This shaft turns a toothed-belt pulley between two bearings and takes its torque from a jaw coupling. From the pulley's middle, the pulley reaches 19 mm each way; it has a 20 mm F7 bore and a 6 mm keyway. Two 6004 bearings (20 x 42 x 12) have their inner faces at ±26 mm, with a standard 20 x 1.2 circlip outside each, and on the negative side a loose ring fills the gap between pulley and bearing. The block holds the outer ring of the positive side's bearing endways; the other bearing's outer ring is free to slide. The coupling hub, 18 mm in bore and length with a 6 mm keyway, starts at +50 mm, and a closed cover lies at -43 mm. The belt pulls with 2,400 N across the shaft, peak torque is 31 N m, and speed is 341 rev/min. Forty are made each year.

Belt pull bends the shaft between bearing centres 64 mm apart: 2,400 x 64 / 4 = 38 N m. At the pulley's keyway, the weakest place in bending, that is about 60 MPa. The 18 mm stub sees about 30 MPa in torsion. C45 carries both without hardening.

It is turned from both ends up to a 26 mm collar, which fills +19 to +26 mm. The collar stops the pulley on one side and the bearing on the other, so the bearing between collar and circlip fixes the shaft endways. The negative side has no collar, because pulley and bearing must slide on from there.

Both 20 mm seats are ground to 20.01 mm for a light press in the bearings. Closed keyways, 25 and 14 mm long and 3.5 mm deep, keep the keys from creeping. The tail ends at -42 mm, 1 mm short of the cover.

CAD program (CadQuery, mm):

```python
"""Drive shaft. Its collar stops the pulley on one side, and the locating bearing on the other."""

import cadquery as cq

SIDES = (-1, 1)
LEAD_IN = 0.5
PULLEY_W = 38
DRIVE_BEARING = (20, 27, 42, 12)  # 6004: bore, over the inner ring, outside, width
BEARING_Y = 26
DRIVE_SPACER = (20.1, 26, BEARING_Y - PULLEY_W / 2)  # bore, outside, length
BEARING_FIT = 0.01  # k5: a light press under the inner rings, which turn with the shaft
SHAFT_TAIL, STUB_D, STUB_FROM = -42, 18, 50
CLIP_GROOVE_D = 19
CLIP_GROOVE_W = 1.3
CLIP_AT = BEARING_Y + DRIVE_BEARING[3]
KEY_W = 6
KEY_DEEP = 3.5
PULLEY_KEY_L = 25
STUB_KEY_L = 14
KEYWAY_W = KEY_W - 0.02  # P9
HUB_L = 18
STUB_KEY_AT = STUB_FROM + HUB_L / 2
SHAFT_D = DRIVE_BEARING[0] + BEARING_FIT
KEYWAYS = ((0, PULLEY_KEY_L, DRIVE_BEARING[0] / 2 - KEY_DEEP), (STUB_KEY_AT, STUB_KEY_L, STUB_D / 2 - KEY_DEEP))  # middle, length, floor

shaft = (
    cq.Workplane("XY", origin=(0, 0, SHAFT_TAIL))
    .circle(SHAFT_D / 2)
    .extrude(STUB_FROM - SHAFT_TAIL)
    .edges("%CIRCLE")
    .chamfer(LEAD_IN)
)
collar = cq.Workplane("XY", origin=(0, 0, PULLEY_W / 2)).circle(DRIVE_SPACER[1] / 2).extrude(DRIVE_SPACER[2])
stub = (
    cq.Workplane("XY", origin=(0, 0, STUB_FROM))
    .circle(STUB_D / 2)
    .extrude(HUB_L)
    .faces(">Z")
    .edges()
    .chamfer(LEAD_IN)
)
shaft = shaft.union(collar).union(stub)

clip_grooves = (
    cq.Workplane("XZ")
    .pushPoints([(CLIP_GROOVE_D / 2 + 1, side * (CLIP_AT + CLIP_GROOVE_W / 2)) for side in SIDES])
    .rect(2, CLIP_GROOVE_W)
    .revolve(360, (0, 0, 0), (0, 1, 0))
)
shaft = shaft.cut(clip_grooves)

for middle, length, floor in KEYWAYS:
    keyway = cq.Workplane("YZ", origin=(floor, 0, middle)).slot2D(length, KEYWAY_W, 90).extrude(KEY_W)
    shaft = shaft.cut(keyway)

result = shaft
```
